The part is the moving jaw of tube-squeezing pliers: a smooth face that presses a sealant tube against a rocking plate.

Interfaces, from the hinge axis, x toward the nozzle:
- It turns, without a pin, on two fixed journals of 3 mm diameter, each 8 to 21.5 mm off centre. Paint adds 0.07 mm to every face. Squeezing presses the part onto them.
- A handle with two 1.5 mm walls, 22 mm over the outsides, is welded square to its back. Each wall has a tenon 6 mm long and 1.8 mm high, centred at x 39.
- The rocking plate lies over the face up to x 60. When it tips back, its sides, from 34 mm off centre outward, dip about 1 mm below the face at x 9 to 12.

Tubes are up to 63.5 mm wide and must not be cut. The tube pushes with 440 N about 20 mm from the axis, 660 N at worst. Annual need is 50,000.

A flat pressing in 2 mm S355 can be welded to the handle and have its own hinge bent from the same sheet.

Two tabs, each 12.7 mm wide, are wrapped 120° round a mandrel at 1.7 mm inside radius. With paint on both faces that leaves 0.06 mm on the journals. At 440 N the bearing pressure is 440 / (2 × 12.7 × 3) = 6 MPa, so greased steel will do, even once the paint wears through. Each tab ends in a 5 mm straight leg, which gives the tool something to form it by.

The face is 72 mm wide, over 4 mm more than the tube on each side, and runs to x 73.5. Toward the hinge it tapers to about 60 mm, so the rocking plate's sides can dip past it. It is still about 64 mm wide where they dip.

Two 6.2 × 2 mm slots take the tenons, which stop 0.2 mm below the working face. The sheet is blanked with the burr on the handle side, and the front corners have 4 mm radii.

CAD program (OpenSCAD, mm):

```openscad
// Flat plate.

$fn = 96;
eps = 0.01;

YOKE_T = 3;
// the two fixed journals, greased
PIVOT_R = YOKE_T / 2;
PIVOT_FROM = 8;
PIVOT_TO = 21.5;
PLATE_T = 2;
PLATE_W = 72;
PLATE_FRONT = 73.5;
PLATE_CORNER = 4;
// the rear narrows, so the rocking plate's side flanges dip past it
PLATE_REAR = 3;
TAPER_FROM = 22;
TAPER_TO = 30;
// two tabs bent round the journals, a running fit when coated
HOOK_R = PIVOT_R + 0.2;
HOOK_ANGLE = 120;
HOOK_LEG = 5;
HOOK_INNER = PIVOT_FROM + 0.4;
HOOK_OUTER = PIVOT_TO - 0.4;
TENON_AT = 39;
TENON_L = 6;
TENON_PLAY = 0.1;
REAR_W = 22;

// Where the point (x, z) of a piece lies when the piece is turned about Y.
function turned(x, z, angle) =
    let (c = cos(angle), s = sin(angle))
    [x * c + z * s, z * c - x * s];

// Each corner is [x, y, radius].
PLATE_EDGE = [
    [PLATE_FRONT, PLATE_W / 2, PLATE_CORNER],
    [TAPER_FROM, PLATE_W / 2, 10],
    [PLATE_REAR, TAPER_TO, PLATE_CORNER],
    [PLATE_REAR, HOOK_OUTER, 2]
];
PLATE_GAP = [[PLATE_REAR, HOOK_INNER, 2]];

// An outline that is symmetric about X, from its half.
function both_sides(half) = concat(
    half,
    [for (i = [len(half) - 1 : -1 : 0]) [half[i].x, -half[i].y, half[i].z]]
);

// The points of the arc that rounds corner p between its neighbours a and b.
function rounded(a, p, b, r) =
    r == 0 ? [p] :
    let (
        u = (a - p) / norm(a - p),
        v = (b - p) / norm(b - p),
        angle = acos(u * v),
        centre = p + (u + v) / norm(u + v) * r / sin(angle / 2),
        start = p + u * r / tan(angle / 2) - centre,
        from = atan2(start.y, start.x),
        sweep = -sign(cross(u, v)) * (180 - angle),
        steps = ceil($fn * abs(sweep) / 360)
    )
    [for (i = [0 : steps])
        centre + r * [cos(from + sweep * i / steps), sin(from + sweep * i / steps)]];

function xy(corner) = [corner.x, corner.y];

corners = both_sides(concat(
    PLATE_EDGE,
    [[0, HOOK_OUTER, 0], [0, HOOK_INNER, 0]],
    PLATE_GAP
));

module plate() {
    n = len(corners);
    translate([0, 0, HOOK_R])
        linear_extrude(PLATE_T)
            polygon([
                for (i = [0 : n - 1])
                    each rounded(
                        xy(corners[(i + n - 1) % n]),
                        xy(corners[i]),
                        xy(corners[(i + 1) % n]),
                        corners[i].z
                    )
            ]);
}

mortise_y = REAR_W / 2 + TENON_PLAY - PLATE_T / 2;

module mortises() {
    for (y = [mortise_y, -mortise_y])
        translate([TENON_AT, y, HOOK_R - eps])
            linear_extrude(PLATE_T + 2 * eps)
                offset(r = 0.2)
                    offset(delta = -0.2)
                        square([TENON_L + 2 * TENON_PLAY, PLATE_T], center = true);
}

outer_r = HOOK_R + PLATE_T;

module hook() {
    step = 360 / $fn;
    translate([0, HOOK_OUTER, 0])
        rotate([90, 0, 0])
            linear_extrude(HOOK_OUTER - HOOK_INNER)
                polygon([
                    [eps, outer_r], // runs into the plate
                    for (a = [0 : step : HOOK_ANGLE]) turned(0, outer_r, -a),
                    turned(-HOOK_LEG, outer_r, -HOOK_ANGLE),
                    turned(-HOOK_LEG, HOOK_R, -HOOK_ANGLE),
                    for (a = [HOOK_ANGLE : -step : 0]) turned(0, HOOK_R, -a),
                    [eps, HOOK_R]
                ]);
}

union() {
    difference() {
        plate();
        mortises();
    }
    hook();
    mirror([0, 1, 0]) hook();
}
```
